- Bottom side member of a welded upper cabinet that is bolted onto a lower rack.
- Fits between two posts, 25 mm square and 750 mm apart, flush with them inside and outside.
- Lies along its whole length on a rack rail 25 mm wide with a 2 mm top wall. That wall has vertical 6.6 mm holes for M6 at 95, 335 and 615 mm from the front post; the nuts sit inside the rail.
- A cover's folded edge runs 2 mm above the sill's top face, so nothing taller may stand there.
- Load: half of an 80 kg cabinet, plus a 250 N sideways push 545 mm above the joint, with the two sills 510 mm apart.
- Indoors, dry. 60 a year.

The sill has to match the posts and leave its top face clear, so it is the same 25 mm square tube with 2 mm walls, in S235, sawn to 750 mm and welded in.

The push gives 250 N x 545 / 510 = 267 N of lift on one side. That is less than the 390 N of weight there, so the bolts mainly locate and clamp.

An M6 head on top would stand 6 mm high and hit the cover. Each bolt therefore has a 17 mm opening in the upper wall, wide enough for the head and its key, and a 6.6 mm hole in the lower wall. The head bears inside, on the lower wall. Only two 2 mm walls are clamped together, so tightening can't crush the tube, as a bolt through its full height would.

The part in FreeCAD (millimetres):

```python
"""Cabinet sill. Its middle is the origin, y is up, and the front post is at the -z end.

FRAME_BOLT_Y counts from the cabinet's front face, 25 mm ahead of the sill's front end.
"""

import FreeCAD as App
import Part
from FreeCAD import Vector

CLEAR = {3: 3.4, 4: 4.5, 5: 5.5, 6: 6.6, 8: 9}
DEPTH = 800
TUBE, TUBE_R = 25, 2
TUBE_WALL = 2
SPAN_Y = DEPTH - 2 * TUBE
FRAME_BOLT_Y, SOCKET_HOLE = (120, 360, 640), 17  # heads and nuts lie inside the tubes


def square_tube(long):
    """Frame tube along z."""
    outer = Part.makeBox(TUBE, TUBE, long, Vector(-TUBE / 2, -TUBE / 2, -long / 2))
    corners = [e for e in outer.Edges if abs(e.CenterOfMass.z) < 0.001]
    outer = outer.makeFillet(TUBE_R, corners)
    bore = TUBE - 2 * TUBE_WALL
    return outer.cut(Part.makeBox(bore, bore, long, Vector(-bore / 2, -bore / 2, -long / 2)))


def frame_bolt_holes(side):
    """The wall on that side is opened for the key or socket."""
    holes = []
    for y in FRAME_BOLT_Y:
        z = y - DEPTH / 2
        holes.append(Part.makeCylinder(CLEAR[6] / 2, 2 * TUBE, Vector(0, -TUBE, z), Vector(0, 1, 0)))
        holes.append(Part.makeCylinder(SOCKET_HOLE / 2, TUBE, Vector(0, 0, z), Vector(0, side, 0)))
    return holes


rail = square_tube(SPAN_Y)
for hole in frame_bolt_holes(1):
    rail = rail.cut(hole)

result = rail.removeSplitter()
Part.show(result)
```
